- Carries a spool of printing filament and lets it turn as the feeder pulls.
- Spools: bore 52.2, any width up to 92, up to 1.3 kg full. Staff slide them on and off by hand from one end; in use they must run true.
- Fixed horizontal axle, 8 in diameter, with two 608 ball bearings (8 × 22 × 7). Between their inner rings stands a tube 84 long and 11.1 across.
- The part turns on the bearings' outer rings and must not rub on inner rings, shields or tube.
- Slow, intermittent turning; 13 N of weight. Inside a closed case that gets warm.
- 4 a year.

Two separate end plugs would fit only one width of spool. A single sleeve right through the bore takes any width up to 92, so I make it 98 long and 52 across.

At one end a flange 56 across runs down to the sleeve in a 45° cone. The spool's edge seats on the cone and is centred there. The other end has a 2 mm chamfer, over which the spool slides on.

Each end has a bearing seat 7.1 deep. Its diameter is 21.94, so the 608 presses in with 0.06 of grip, which suits plastic. Between the seats the bore is 18: the shoulder touches only the outer ring and leaves over 3 mm round the spacer tube.

PETG stays firm in the warm case, and 13 N hardly loads it. The hub is printed standing on its flange. Printed bores are not round enough for bearings, so both seats are bored afterwards.

The seats are 0.1 deeper than the bearings are wide. With seats 7 deep, the shoulders would stand 84 apart, just the tube's length, with nothing to spare: if they come out further apart, clamping the inner rings on the tube squeezes the balls and the spool drags. At 7.1 the shoulders are 83.8 apart, and the second bearing is pressed in only until its inner ring meets the tube. If a hub prints longer than 98, its second seat is bored deeper by as much.

CAD program (FreeCAD, mm):

```python
"""Spool hub."""

import FreeCAD as App
import Part
from FreeCAD import Vector

lead_in = 0.5
seat_grip = 0.06
seat_play = 0.1  # each seat is deeper than its bearing, so that the inner rings clamp on the tube
spool_w = 92
spool_bore = 52
hub_flange = 56
hub_t = 3


def turned(*points):
    """A section of (radius, z) points, revolved about z."""
    corners = [Vector(r, 0, z) for r, z in points]
    section = Part.Face(Part.makePolygon(corners + corners[:1]))
    return section.revolve(Vector(0, 0, 0), Vector(0, 0, 1), 360)


hub_seat, hub_seat_l, hub_l = 22 - seat_grip, 7, spool_w + 2 * hub_t


def make_spool_hub():
    """A sleeve right through the spool, so that it carries one of any width; each end has a seat for a 608 bearing."""
    bore = [(9, hub_seat_l + seat_play), (hub_seat / 2, hub_seat_l + seat_play), (hub_seat / 2, lead_in), (11 + lead_in, 0)]
    flange = [(hub_flange / 2, 0), (hub_flange / 2, hub_t + 0.1 - (hub_flange - spool_bore) / 2), (spool_bore / 2, hub_t + 0.1)]
    return turned(*bore, *flange, (spool_bore / 2, hub_l - 2), (spool_bore / 2 - 2, hub_l), *[(r, hub_l - z) for r, z in reversed(bore)])


result = make_spool_hub()
Part.show(result)
```
